The deck locates a servo's motor, gears and sensor; 60,000 a year, greased, up to 80 °C. Datum: centre of the case's recess, at the level of the deck's underside, z up.

- Case: recess 38.6 × 18.6, R1.6, ledge at z = 0; level with it, a ring round the motor, 17.2 inside and 19.8 outside, carries gear 1's bush and axle.
- Top cover: four corner legs round the 1.7 mm screws at (±17.6, ±7.6), inner faces at x = ±15.75 and y = ±5.75 (at z = 4.2, draft 0.6°), feet at z = 1.6; they locate and clamp the deck. The cover's room, 38.2 × 18.2, starts at z = 4.2.
- Motor below, x = -9.9: boss 5 × 1.2, M1.6 threads at y = ±5.5, pinion 3.9 across up to z = 4.
- Gear 1, x = -1.05: wheel 15 across, z = 2.4 to 3.6, meshing with that pinion; 2.5 mm axle, shared with gear 3 above, in a knurled 5.5 × 2.4 bush.
- Gear 2, x = -10.5: fixed 2 mm pin from z = 5.5; the gear rests at z = 8 and is hollow below, 7.8 across; its wheel is 15.3 across, z = 4.1 to 5.5.
- Output, x = 10.2: bearing bore 6, outside 13, z = 5.5 to 9, 385 N sideways; its outer ring turns with the output gear, 17.5 across from z = 6 up.
- Sensor below it: pilot 4.4 × 1.4, 3 mm shaft rising through the bearing, body 8.8 wide in y, screw ears at y = ±6.4, z = -3.7, for 1.6 × 6 tapping screws.

So many seats on one base call for a moulding, and PA6-GF30 has the stiffness. The floor is 1.6 mm, in a tray that fits the recess with 0.1 mm a side; the output end stands back 0.3 mm more for the gate's scar.

The bearing sits on a 5.98 mm post with a 6.8 mm shoulder. The sensor's shaft passes through it, so the post is hollow: 385 N × 1.75 mm gives about 36 MPa at the shoulder. Five buttresses, 3 mm wide and rising to z = 5.1, lead that force out to the rim.

Gear 2's axis lies almost over the motor's. A 7.2 mm hood therefore covers the motor pinion, with a window where gear 1's wheel enters, and the pin is pressed 2.5 mm into its solid top. Gear 2 turns round the hood with 0.3 mm clear.

The leg seats are 0.03 mm tight a side, with lead-ins, so the cover is located without play. Two bosses reach down 3.7 mm to the sensor's ears. Case screws pass in open slots.

CAD program (FreeCAD, mm):

```python
"""Gear deck."""

import math

import FreeCAD as App
import Part
from FreeCAD import Vector

CASE_L = 40
CASE_W = 20
BOTTOM_H, MIDDLE_H = 7, 19.7
SEAM = 0.1  # the top cover stands on the deck and clear of the middle case, so that the screws clamp the deck
COVER_Z = BOTTOM_H + MIDDLE_H + SEAM
DRAFT = 1
WALL_DRAFT = 0.6
SCREW_X = 17.6
SCREW_Y = 7.6
SCREW_HOLE = 2.1
SCREW_PLACES = [(i * SCREW_X, j * SCREW_Y) for i in (-1, 1) for j in (-1, 1)]


class Gear:
    def __init__(self, module, teeth, shift, backlash):
        self.module = module
        self.teeth = teeth
        self.shift = shift
        self.backlash = backlash  # the teeth are thinned by the backlash, which takes up the scatter of the moulded seats


MOTOR_PINION, WHEEL_1 = Gear(0.3, 10, 0.45, 0.015), Gear(0.3, 49, -0.45, 0.045)
WHEEL_2 = Gear(0.3, 50, -0.5, 0.035)
PINION_2, WHEEL_3 = Gear(0.3, 12, 0.5, 0.015), Gear(0.3, 51, -0.5, 0.035)
PINION_3, OUTPUT_GEAR = Gear(0.5, 11, 0.5, 0.015), Gear(0.5, 34, -0.5, 0.025)


def centres(pinion, wheel):
    return pinion.module * (pinion.teeth + wheel.teeth) / 2


def tip_d(gear):
    return gear.module * (gear.teeth + 2 + 2 * gear.shift)


OUTPUT_X = 10.2
AXLE_X = OUTPUT_X - centres(PINION_3, OUTPUT_GEAR)  # gears 1 and 3
PIN_X = AXLE_X - centres(PINION_2, WHEEL_3)  # gear 2
MOTOR_X = AXLE_X - centres(MOTOR_PINION, WHEEL_1)
MOTOR_BOSS_D = 5
MOTOR_SCREW_Y = 5.5
LOWER_BORE, LOWER_W = 6, 3.5  # 686 open (618/6), static rating 440 N: at stall it takes 330 N from the teeth and 55 N from the horn
PIN_D = 2
POT_H = 4.5
POT_EAR_T = 0.8
POT_SCREW_Y = 6.4
POT_PILOT_D = 4.4
POT_PILOT_H = 1.4
POT_SHAFT_D = 3
POT_PLAY = 0.05
RIM = 0.7
RECESS_R = 1.6
TOP_RECESS = 4.1
SPIGOT_PLAY, LEAD_IN = 0.1, 0.3  # play a side and chamfer, for all that enters a recess
SPIGOT_L, SPIGOT_W = CASE_L - 2 * (RIM + SPIGOT_PLAY), CASE_W - 2 * (RIM + SPIGOT_PLAY)
WHEEL_3_W = 2.5
OUTPUT_W = 4.3
PINION_1_L = 3.6
PINION_3_L = 7.3
PRESS = 0.02
SLIP = 0.02
AXLE_BUSH_D = 5.5
BUSH_L = 2.4
BUSH_PROUD = 0.2
BUSH_WALL = 1.2
KNURL_BITE = 0.09
DECK_T, DECK_WALL, DECK_H, DECK_RIB, DECK_RIB_H, DECK_LIP, LEG_PRESS = 1.6, 1.3, 3.8, 1, 2.1, 0.9, 0.03
HOOD_D, HOOD_ROOM_H, HOOD_H, THRUST_D, THRUST_H, PIN_SEAT = 7.2, 4.5, 7.7, 3.3, 0.3, 5.5
SHOULDER_D, POT_BOSS_D, POT_SCREW_PILOT, MOTOR_SCREW_HOLE, GATE_ROOM = 6.8, 3.6, 1.3, 1.8, 0.3
BUTTRESS_W, BUTTRESS_H, BUTTRESS_FORE, BUTTRESS_AFT, POT_SCREW_DEPTH = 3, 5.1, 48, 110, 5.8
GAP = 0.3
END_PLAY = 0.2
WHEEL_GAP = 0.5
POCKET_DEPTH = 3
DECK_Z = BOTTOM_H + MIDDLE_H - TOP_RECESS
LEG_L = COVER_Z - DECK_Z - DECK_T
GEAR_1_Z = DECK_Z + BUSH_L
GEAR_3_Z = GEAR_1_Z + PINION_1_L
GEARS_TOP = GEAR_3_Z + PINION_3_L
OUTPUT_Z = GEARS_TOP - WHEEL_3_W - WHEEL_GAP - OUTPUT_W
LOWER_BEARING_Z = OUTPUT_Z + POCKET_DEPTH - LOWER_W
COVER_WALL = 0.9
LEG_R = 1.85
TINY = 0.001  # keeps edges from shrinking to nothing


def inset(height, taper):
    return abs(height) * math.tan(math.radians(taper))


def polar(radius, angle):
    return Vector(radius * math.cos(math.radians(angle)), radius * math.sin(math.radians(angle)), 0)


def outline(x, y, z, length, width, radius):
    """A rectangle about (x, y), with round corners if it has a radius."""
    a, b = length / 2 - radius, width / 2 - radius
    corners = [Vector(x + i * a, y + j * b, z) for i, j in ((1, 1), (-1, 1), (-1, -1), (1, -1))]
    if radius == 0:
        return Part.makePolygon(corners + corners[:1])
    edges = []
    for i, corner in enumerate(corners):
        following = corners[(i + 1) % 4]
        edges.append(Part.makeCircle(radius, corner, Vector(0, 0, 1), 90 * i, 90 * (i + 1)))
        side = polar(radius, 90 * (i + 1))
        edges.append(Part.makeLine(corner + side, following + side))
    return Part.Wire(edges)


def tapered_block(x, y, z, length, width, height, taper=0, radius=0):
    """A block from level z, up or down, that narrows by the taper."""
    d = inset(height, taper)
    far_radius = radius - d if radius else 0
    near = outline(x, y, z, length, width, radius)
    far = outline(x, y, z + height, length - 2 * d, width - 2 * d, far_radius)
    return Part.makeLoft([near, far], True, True)


def corner_blocks(radius, z, height, taper=0):
    """A block round each case screw that runs out into the corner of the case."""
    return [
        tapered_block(x + math.copysign(radius, x), y + math.copysign(radius, y), z, 4 * radius, 4 * radius, height, taper, radius)
        for x, y in SCREW_PLACES
    ]


def hood_room():
    """The room for the motor's boss and pinion; it opens toward gear 1."""
    pilot_r = MOTOR_BOSS_D / 2 + SLIP
    return [
        Part.makeCylinder(pilot_r, DECK_T, Vector(MOTOR_X, 0, 0)),
        Part.makeCone(pilot_r + LEAD_IN, pilot_r, LEAD_IN, Vector(MOTOR_X, 0, 0)),
        Part.makeCone(pilot_r, pilot_r - 0.2, HOOD_ROOM_H - DECK_T, Vector(MOTOR_X, 0, DECK_T)),
    ]


def buttress_outline(z, d):
    """The buttresses' star, set in by d; its inner corners are round."""
    centre = Vector(OUTPUT_X, 0, z)
    half = BUTTRESS_W / 2 - d
    angles = (-BUTTRESS_AFT, -BUTTRESS_FORE, 0, BUTTRESS_FORE, BUTTRESS_AFT, 360 - BUTTRESS_AFT)
    edges = []
    for a, b in zip(angles, angles[1:]):
        middle = (a + b) / 2
        corner = centre + polar(BUTTRESS_W / 2 / math.sin(math.radians((b - a) / 2)), middle)
        right = centre + polar(CASE_W, a) + polar(half, a - 90)
        left = centre + polar(CASE_W, a) + polar(half, a + 90)
        next_right = centre + polar(CASE_W, b) + polar(half, b - 90)
        start, end = corner + polar(d, a - 90), corner + polar(d, b + 90)
        edges += [
            Part.makeLine(right, left),
            Part.makeLine(left, start),
            Part.Arc(start, corner + polar(d, middle + 180), end).toShape(),
            Part.makeLine(end, next_right),
        ]
    return Part.Wire(edges)


seat_h, boss_h = LOWER_BEARING_Z - DECK_Z, BUSH_L - BUSH_PROUD
room_l, room_w = CASE_L - 2 * (COVER_WALL + SPIGOT_PLAY), CASE_W - 2 * (COVER_WALL + SPIGOT_PLAY)

hood_wall_h = HOOD_H - DECK_T
d = inset(hood_wall_h, WALL_DRAFT)
gear_r = tip_d(WHEEL_1) / 2 + END_PLAY
hood = Part.makeCone(HOOD_D / 2, HOOD_D / 2 - d, hood_wall_h, Vector(PIN_X, 0, DECK_T))
hood = hood.cut(Part.makeCone(gear_r, gear_r + d, hood_wall_h, Vector(AXLE_X, 0, DECK_T)))
thrust = Part.makeCylinder(THRUST_D / 2, THRUST_H, Vector(PIN_X, 0, HOOD_H))

# the buttresses lead the tooth force from the post to the ledge and the cover's legs
buttress_h = BUTTRESS_H - DECK_T
buttresses = Part.makeLoft(
    [buttress_outline(DECK_T, TINY), buttress_outline(BUTTRESS_H, inset(buttress_h, WALL_DRAFT))], True, True
)
buttresses = buttresses.common(
    tapered_block(0, 0, DECK_T, CASE_L - 2 * (COVER_WALL + GAP), CASE_W - 2 * (COVER_WALL + GAP), buttress_h, WALL_DRAFT)
)
buttresses = buttresses.cut(corner_blocks(LEG_R + GAP, DECK_T, buttress_h, -WALL_DRAFT))

# the output end stands back, for the gate's scar
deck_x = -GATE_ROOM / 2
deck = tapered_block(deck_x, 0, 0, SPIGOT_L - GATE_ROOM, SPIGOT_W, DECK_H, WALL_DRAFT, RECESS_R)

# the tray
tray_l, tray_w = SPIGOT_L - GATE_ROOM - 2 * DECK_WALL, SPIGOT_W - 2 * DECK_WALL
tray = tapered_block(deck_x + TINY / 2, 0, DECK_T, tray_l + TINY, tray_w, DECK_H - DECK_T, -WALL_DRAFT)
tray = tray.cut(corner_blocks(LEG_R + DECK_WALL, DECK_T, DECK_H - DECK_T, WALL_DRAFT))
deck = deck.cut(tray)

# a tight seat with a lead-in for each leg of the cover
deck = deck.cut(corner_blocks(LEG_R - LEG_PRESS, DECK_T + LEG_L, -LEG_L, WALL_DRAFT))
deck = deck.cut(corner_blocks(LEG_R + LEAD_IN - LEG_PRESS, DECK_H, -2 * LEAD_IN, 35))

# a lip enters the cover and shuts the seam from within
lip_h = BUTTRESS_H - DECK_H
side_l, end_w = 2 * (SCREW_X - LEG_R - GAP), 2 * (SCREW_Y - LEG_R - GAP)
lips = []
for i in (-1, 1):
    end_x = deck_x + i * (room_l - GATE_ROOM - DECK_LIP) / 2
    lips.append(tapered_block(end_x, 0, DECK_H, DECK_LIP, end_w, lip_h, DRAFT))
    lips.append(tapered_block(0, i * (room_w - DECK_LIP) / 2, DECK_H, side_l, DECK_LIP, lip_h, DRAFT))
gear_r = tip_d(WHEEL_2) / 2 + END_PLAY
lips[0] = lips[0].cut(Part.makeCone(gear_r, gear_r + inset(lip_h, DRAFT), lip_h, Vector(PIN_X, 0, DECK_H)))

ribs = [
    tapered_block(AXLE_X, 0, DECK_T, DECK_RIB, SPIGOT_W - DECK_WALL, DECK_RIB_H - DECK_T, DRAFT),
    tapered_block((AXLE_X + OUTPUT_X) / 2, 0, DECK_T, OUTPUT_X - AXLE_X, DECK_RIB, DECK_RIB_H - DECK_T, DRAFT),
]

# the floor is raised between the buttresses, over the potentiometer's screws
rim_y = (SPIGOT_W - DECK_WALL) / 2
floor_h = POT_SCREW_DEPTH + POT_EAR_T - POT_H + DECK_RIB - DECK_T
floors = []
for side in (1, -1):
    points = [Vector(OUTPUT_X, 0, DECK_T)]
    for angle in (BUTTRESS_FORE, BUTTRESS_AFT):
        points.append(Vector(OUTPUT_X + rim_y / math.tan(math.radians(angle)), side * rim_y, DECK_T))
    floor = Part.Face(Part.makePolygon(points + points[:1])).extrude(Vector(0, 0, floor_h))
    floors.append(floor.cut(corner_blocks(LEG_R + GAP, DECK_T, floor_h)))

bush_boss = Part.makeCylinder(AXLE_BUSH_D / 2 + BUSH_WALL, boss_h - DECK_T, Vector(AXLE_X, 0, DECK_T))

# post for the 686
post_r = (LOWER_BORE - SLIP) / 2
post_top = seat_h + LOWER_W - END_PLAY
post = [
    Part.makeCone(SHOULDER_D / 2 + 0.08, SHOULDER_D / 2, seat_h - DECK_T, Vector(OUTPUT_X, 0, DECK_T)),
    Part.makeCylinder(post_r, post_top - LEAD_IN - DECK_T, Vector(OUTPUT_X, 0, DECK_T)),
    Part.makeCone(post_r, post_r - LEAD_IN, LEAD_IN, Vector(OUTPUT_X, 0, post_top - LEAD_IN)),
]

pot_boss_h = POT_H - POT_EAR_T
pot_bosses = [
    Part.makeCone(POT_BOSS_D / 2 - inset(pot_boss_h, DRAFT), POT_BOSS_D / 2, pot_boss_h, Vector(OUTPUT_X, y, -pot_boss_h))
    for y in (POT_SCREW_Y, -POT_SCREW_Y)
]

deck = deck.multiFuse(post + [bush_boss, hood, thrust, buttresses] + ribs + floors + lips + pot_bosses).removeSplitter()

deck = deck.cut(hood_room())
deck = deck.cut(Part.makeCylinder((PIN_D - PRESS) / 2, HOOD_H + THRUST_H - PIN_SEAT, Vector(PIN_X, 0, PIN_SEAT)))

# the bush is pressed in flush with the underside; it and the axle stand on the ring round the motor
deck = deck.cut([
    Part.makeCylinder((AXLE_BUSH_D - KNURL_BITE) / 2, boss_h, Vector(AXLE_X, 0, 0)),
    Part.makeCone((AXLE_BUSH_D - LEAD_IN) / 2, (AXLE_BUSH_D + LEAD_IN) / 2, LEAD_IN, Vector(AXLE_X, 0, boss_h - LEAD_IN)),
])

deck = deck.cut([
    Part.makeCone(POT_PILOT_D / 2 + LEAD_IN, POT_PILOT_D / 2, LEAD_IN, Vector(OUTPUT_X, 0, 0)),
    Part.makeCylinder(POT_PILOT_D / 2 + POT_PLAY, POT_PILOT_H + END_PLAY, Vector(OUTPUT_X, 0, 0)),
    Part.makeCone(POT_SHAFT_D / 2 + 0.3, POT_SHAFT_D / 2 + 0.15, seat_h + LOWER_W, Vector(OUTPUT_X, 0, 0)),
])
holes = []
for side in (1, -1):
    pot_screw = Vector(OUTPUT_X, side * POT_SCREW_Y, POT_EAR_T - POT_H)
    holes.append(Part.makeCone(POT_SCREW_PILOT / 2 + 0.02, POT_SCREW_PILOT / 2 - 0.03, POT_SCREW_DEPTH, pot_screw))
    holes.append(Part.makeCylinder(MOTOR_SCREW_HOLE / 2, DECK_T, Vector(MOTOR_X, side * MOTOR_SCREW_Y, 0)))

# the case screws pass in slots that open to the corners
for x, y in SCREW_PLACES:
    slot = Part.makeCylinder(SCREW_HOLE / 2, DECK_T)
    slot = slot.fuse(Part.makeBox(2 * math.sqrt(2), SCREW_HOLE, DECK_T, Vector(0, -SCREW_HOLE / 2, 0)))
    angle = math.degrees(math.atan2(math.copysign(1, y), math.copysign(1, x)))
    slot.Placement = App.Placement(Vector(x, y, 0), App.Rotation(Vector(0, 0, 1), angle))
    holes.append(slot)
deck = deck.cut(holes).removeSplitter()

result = deck
Part.show(result)
```
